Vessels up to 70 mm across the base, with up to 120 g in all, stand on this weighing pan of an analytical balance. It rests loosely by its edge on a round carrier, whose ledge is 80 mm across and lies 6 mm below the weighing surface, with a centring spigot 78.6 mm across and 1.25 mm high; a draft ring of 91 mm bore surrounds it and must not be touched. In the carrier's middle a fixed stem ends 2.9 mm below the weighing surface, or 1.9 mm when an overload has pushed carrier and pan down by 1 mm; the pan must clear it too. The pan may weigh 30 g at most, since the cell carries it all the time. It is lifted out by hand and wiped with ethanol, and 3,000 are made yearly.

The pan must be light, conduct away charge and bear ethanol, so I press it from 0.5 mm sheet in 304 stainless and polish it. It comes to about 25 g.

It is a shallow inverted cup, 80 mm across and 6 mm deep. The edge of the wall stands on the ledge, right at the outside, so a vessel at the rim cannot tip it. Inside, 79 mm over a 78.6 mm spigot leaves 0.2 mm all round: centred, yet easily lifted. To the draft ring 5.5 mm remain.

The outer corner has a 2 mm radius, four times the sheet, which draws without tearing. The top is flat outside 60 mm for wide vessels; inside that it dips 1 mm and holds about 2 ml of a spill. The dish's underside lies 1.5 mm down, which leaves 1.4 mm to the stem, and 0.4 mm when the carrier is pushed down; so the dish must not be made deeper. Two shallow marks are pressed at the rim.

The model, in OpenSCAD:

```openscad
// Pan.

$fn = 240;

PAN_D = 80;
PAN_H = 6;
PAN_T = 0.5;
DISH_D = 60;
DISH_DEPTH = 1;
SIDES = [-1, 1];

// Points on an arc about c, from angle a0 to a1.
function arc(c, r, a0, a1, n = 24) =
    [for (i = [0 : n]) let (a = a0 + (a1 - a0) * i / n) c + r * [cos(a), sin(a)]];

// What lies under the pan's top skin, or t lower and further in under its underside.
module pan_form(t, depth = PAN_H) {
    r = PAN_D / 2 - t;
    dish = DISH_D / 2;
    rim_r = 4 * PAN_T - t;
    dish_r = 60;
    slope = atan(DISH_DEPTH / 9);

    difference() {
        rotate_extrude()
            polygon(concat(
                [[0, -depth], [r, -depth]],
                arc([r - rim_r, -t - rim_r], rim_r, 0, 90),
                [[dish, -t]],
                arc([dish - 9 - dish_r * tan(slope / 2), -t - DISH_DEPTH + dish_r],
                    dish_r, 270 + slope, 270),
                [[0, -t - DISH_DEPTH]]
            ));
        for (s = SIDES)  // two marks at the rim
            translate([s * (r + 1 + t), 0, 5.4 - t])
                rotate([0, -s * atan2(1, 0.13), 0])
                    cylinder(r = 6.3, h = 12, center = true);
    }
}

difference() {
    pan_form(0);
    pan_form(PAN_T, PAN_H + 1);
}
```
